The upright of a lift tower is a plate 104 wide and only 12 thick, and needs a brace at each side against swaying to front and rear, the direction in which wafers stand down to 2.38 mm apart. From the underside of the tower's foot and the upright's front face, the foot is 104 wide like the upright, 12 thick, and runs from 100 in front to 45 behind, with M5 threads in its edge 6 up, at 91.5 and 27.5 in front and 36.5 behind; the upright has M5 threads in its edge 6 behind the face, at 42, 162, 317 and 497 up, and is set plumb before it is fixed. From 216 up, moving ball blocks overhang the upright's edge and leave 4.3 in front of its face, the ceiling is 570 up, motor cables are tied along the outside of some braces, and 240 are needed a year.

A flat plate on edge is stiff in just the direction where the upright is weak. At 200 up, two cheeks 8 thick and 47 deep have 2 x 8 x 47³ / 12 = 138,000 mm⁴, nine times the upright's own 104 x 12³ / 12 = 15,000.

The outline is laser-cut from aluminium plate, which suits 240 a year and lets the slopes cost nothing extra. It stands on the foot's full 145 and rises from 25 at the front to 200 at the upright. From there it keeps only 2 in front of the upright's face, so the ball blocks pass with 2.3 to spare. The rear edge tapers, to leave a depth of 27 at the top, 562 up.

Seven plain holes of 5.5 take M5 screws. Their play lets the upright be set plumb first; dowels would prevent that. Two M4 threads hold cable saddles, and every cheek has them, so it fits either side.

The model, in build123d:

```python
"""Lift cheek. Its origin is in the middle of its thickness, level with the foot's underside and 27.5 in front of the upright's face; y points to the rear."""

import math
from dataclasses import dataclass
from build123d import *

X = Vector(1, 0, 0)
Y = Vector(0, 1, 0)
MID = Align.CENTER
MIN = Align.MIN
ABOVE = (MID, MID, MIN)
CUT = Mode.SUBTRACT
SIDES = (-1, 1)


def row(count, pitch, middle=0):
    return [middle + (k - (count - 1) / 2) * pitch for k in range(count)]


CAP = "Cap screw"
FLAT = "Countersunk screw"
BUTTON = "Button screw"
THREAD_PITCH = {3: 0.5, 4: 0.7, 5: 0.8, 6: 1, 8: 1.25, 10: 1.5}
CLEARANCE = {3: 3.4, 4: 4.5, 5: 5.5, 6: 6.6, 8: 9}
COUNTERBORE = {3: 6.5, 4: 8, 5: 10, 6: 11, 8: 17}
FLAT_HEAD = 2.24  # times the thread's diameter


@dataclass
class Bolts:
    """A set of like screws. The points lie on the face of the tapped piece, and way is where the screws point."""
    kind: str
    d: int
    length: float
    grip: float  # what is clamped under the head
    way: Vector
    points: list
    sink: float = 0  # depth of the counterbore
    through: float = 0  # thickness of a piece that is tapped right through


TIE_RISE = 5
TIE_EYE = 2.5
TIE_REACH = 9


@dataclass
class Ties:
    """Tie saddles on one face: the bundle's diameter, the way out of the face, the way from a screw to its bridge, and the places of the screws."""
    bundle: float
    out: Vector
    along: Vector
    points: list
    through: float = 0
    screw: float = 10

    @property
    def bolts(self):
        return Bolts(BUTTON, 4, self.screw, TIE_EYE, -self.out, self.points, through=self.through)

    @property
    def axes(self):
        """The middle of the bundle over each bridge."""
        return [p + self.along * TIE_REACH + self.out * (TIE_RISE + self.bundle / 2) for p in self.points]


PLATE = 12  # structural aluminium plate


@dataclass
class Guide:
    """A profile rail and its ball block."""
    rail_w: float
    rail_h: float
    waist: float
    pitch: float
    hole: float
    head: float
    sink: float
    height: float
    gap: float
    block_w: float
    block_l: float
    steel_l: float
    along: float
    across: float
    thread: int
    deep: float

    def holes(self, length, middle=0):
        return row(int((length - 10) // self.pitch) + 1, self.pitch, middle)

    def block_holes(self):
        return [(a, b) for a in row(2, self.along) for b in row(2, self.across)]


G15 = Guide(15, 15, 11, 60, 4.5, 7.5, 5.3, 28, 4.3, 34, 61.4, 39.4, 26, 26, 4, 5)
BASE_Z = 40  # top face of the machine's base plate, over the floor
TOWER_W, CHEEK_T = 104, 8
LIFT_FOOT_L, LIFT_FOOT_AT = 145, Vector(0, 62.5, BASE_Z + G15.height)
SPINE_H = 550
SPINE_AT = Vector(0, 90, LIFT_FOOT_AT.Z + PLATE)
CHEEK_BOLTS = {s: Bolts(CAP, 5, 16, CHEEK_T, -X * s, [Vector(s * TOWER_W / 2, SPINE_AT.Y + PLATE / 2, z) for z in (110, 230, 385, 565)]) for s in SIDES}
CHEEK_FOOT_BOLTS = {s: Bolts(CAP, 5, 16, CHEEK_T, -X * s, [LIFT_FOOT_AT + (s * TOWER_W / 2, y, PLATE / 2) for y in row(3, 64)]) for s in SIDES}
MOTOR_BUNDLE = 10.2
CHEEK_TIES = {s: Ties(MOTOR_BUNDLE, X * s, -Y, [Vector(s * (TOWER_W / 2 + CHEEK_T), y, 122) for y in (40, 125)], CHEEK_T) for s in SIDES}


def facing(point, way, x_dir=None):
    """A place whose z axis points along way."""
    return Plane(point, x_dir=x_dir or (Y if abs(Vector(way).X) > 0.5 else X), z_dir=way).location


def bore(points, way, d, depth):
    with Locations(*[facing(p, way) for p in points]):
        Cylinder(d / 2, depth, align=ABOVE, mode=CUT)


def blind_threads(points, way, d, depth):
    bore(points, way, d, depth)
    bore(points, way, round(d - THREAD_PITCH[d], 1), depth + 3 * THREAD_PITCH[d])


def tapped_holes(origin, *sets):
    for b in sets:
        points = [p - origin for p in b.points]
        if b.through:
            bore(points, b.way, b.d, b.through)
        else:
            blind_threads(points, b.way, b.d, math.ceil(b.length - b.grip + 1.5 * THREAD_PITCH[b.d]))


def clearance_holes(origin, *sets):
    for b in sets:
        seats = [p - origin - b.way * b.grip for p in b.points]
        bore(seats, b.way, CLEARANCE[b.d], b.grip)
        if b.sink:
            bore(seats, -b.way, COUNTERBORE[b.d], b.sink)
        if b.kind == FLAT:
            with Locations(*[facing(p, b.way) for p in seats]):
                Cone(FLAT_HEAD * b.d / 2, b.d / 2, (FLAT_HEAD - 1) * b.d / 2, align=ABOVE, mode=CUT)


def tie_holes(origin, *sets):
    tapped_holes(origin, *(ties.bolts for ties in sets))


half, spine, top = LIFT_FOOT_L / 2, SPINE_AT.Y - LIFT_FOOT_AT.Y, PLATE + SPINE_H
at = LIFT_FOOT_AT + X * (TOWER_W + CHEEK_T) / 2
with BuildPart() as cheek:
    with BuildSketch(Plane.YZ) as outline:
        Polygon((-half, 0), (half, 0), (half, 200), (spine + 25, top), (spine - 2, top), (spine - 2, 200), (-half, 25), align=None)
        fillet(outline.vertices().sort_by_distance((spine, 200, 0))[0], 20)
    extrude(amount=CHEEK_T / 2, both=True)
    clearance_holes(at, CHEEK_BOLTS[1], CHEEK_FOOT_BOLTS[1])
    tie_holes(at, CHEEK_TIES[1])

result = cheek.part
```
